A toy robot has hands like open spanners, fixed rigidly in hollow forearms.

- The forearm's end wall is 0.25 mm steel, with a slot 3.7 mm wide and 1.3 mm high. Its middle lies 3.6 mm above the arm's inner plane.
- Inside, the forearm's two broad faces lie 0.25 and 5.95 mm above that plane.
- The forearm is still open while the hand is fitted, so tools can reach behind the wall. It is closed afterwards.
- The hand must not pull out, turn or tilt. The robot may be picked up by one hand: 1 N.
- People pose the arms by their hands, so edges and points must be safe to touch. The surface is bare metal in look and must not rust indoors.
- The hands carry nothing in use.
- Two for each robot, 40,000 a year.

A spanner is a flat outline, so I blank it from 1.2 mm DC01 steel. That thickness fills the 1.3 mm slot and looks solid beside thin sheet. Tumbling takes the burr off and nickel keeps rust away.

The head is 11.5 mm across with a 4.6 mm mouth, which leaves jaws about 3.5 mm wide. Their tips are rounded to 0.7 mm. A neck 5.5 mm wide gives shoulders that stop against the wrist, because the tang behind it is only 3.6 mm wide.

Behind the wall the tang is spread by 0.6 mm on each side, so it can't pull out. A thin wall alone would still let the hand tilt. The tang therefore ends in two prongs, 1.2 mm wide, splayed 30° in opposite directions. One reaches 1.75 mm up to the forearm's outer face, the other 2.75 mm down to the inner one, and they brace the hand between the two.

The model, in CadQuery:

```python
"""Hand. An open wrench. Its shoulders bear on the wrist at y = 0 and the tang is spread behind the wall;
the tang's two prongs are splayed, one against the forearm's outer face and one against its inner face, so that it can't tilt.
z = 0 is the hand's own inner face, 3 mm above the arm's inner plane, and +z is toward the forearm's outer face."""

from math import cos, radians, sin
import cadquery as cq

tin = 0.25
fore_h = 6.2
hand_t, hand_z, hand_d, hand_neck, hand_reach, jaw_w = 1.2, 3.0, 11.5, 5.5, 7.9, 4.6
tang_w, tang_l, tang_spread = 3.6, 1.2, 0.6
prong_root, prong_splay = 1.6, 30


def prong(side, face, rise):
    """A bend that starts at the tang's end, and the flat beyond it."""
    length = (rise - r * (1 - cos(splay))) / sin(splay)

    def at(radius, angle, run=0.0):
        """A point on the bend, or that far along the flat that leaves it."""
        return (
            radius * sin(angle) + run * cos(angle),
            side * (r - radius * cos(angle) + run * sin(angle)),
        )

    return (
        cq.Workplane("YZ", origin=(side * prong_w - prong_w / 2, root, face))
        .moveTo(*at(r, 0))
        .threePointArc(at(r, splay / 2), at(r, splay))
        .lineTo(*at(r, splay, length))
        .lineTo(*at(r + hand_t, splay, length))
        .lineTo(*at(r + hand_t, splay))
        .threePointArc(at(r + hand_t, splay / 2), at(r + hand_t, 0))
        .close()
        .extrude(prong_w)
    )


prong_w = tang_w / 3

r, splay = hand_t / 2, radians(prong_splay)
spread = tang_w + 2 * tang_spread
root = tin + prong_root
prongs = ((1, hand_t, fore_h - tin - hand_z - hand_t), (-1, 0, hand_z - tin))  # side, face, rise

neck = cq.Workplane("XY").center(0, -hand_reach / 2).rect(hand_neck, hand_reach).extrude(hand_t)
jaw = (
    cq.Workplane("XY")
    .center(0, -hand_reach - hand_d / 2 + 1)
    .slot2D(hand_d - 2 + jaw_w, jaw_w, 90)
    .extrude(hand_t)
)
hand = (
    cq.Workplane("XY")
    .center(0, -hand_reach)
    .circle(hand_d / 2)
    .extrude(hand_t)
    .union(neck)
    .cut(jaw)
)
hand = hand.edges("|Z and <Y").fillet(0.7)
hand = hand.edges("|Z").filter(lambda e: -hand_reach / 2 < e.Center().y < -1).fillet(1.5)

tang = cq.Workplane("XY").box(tang_w, root, hand_t, centered=(True, False, False))
barb = cq.Workplane("XY", origin=(0, tin, 0)).box(spread, tang_l, hand_t, centered=(True, False, False))
hand = hand.union(tang).union(barb)
for s, face, rise in prongs:
    hand = hand.union(prong(s, face, rise))

result = hand
```
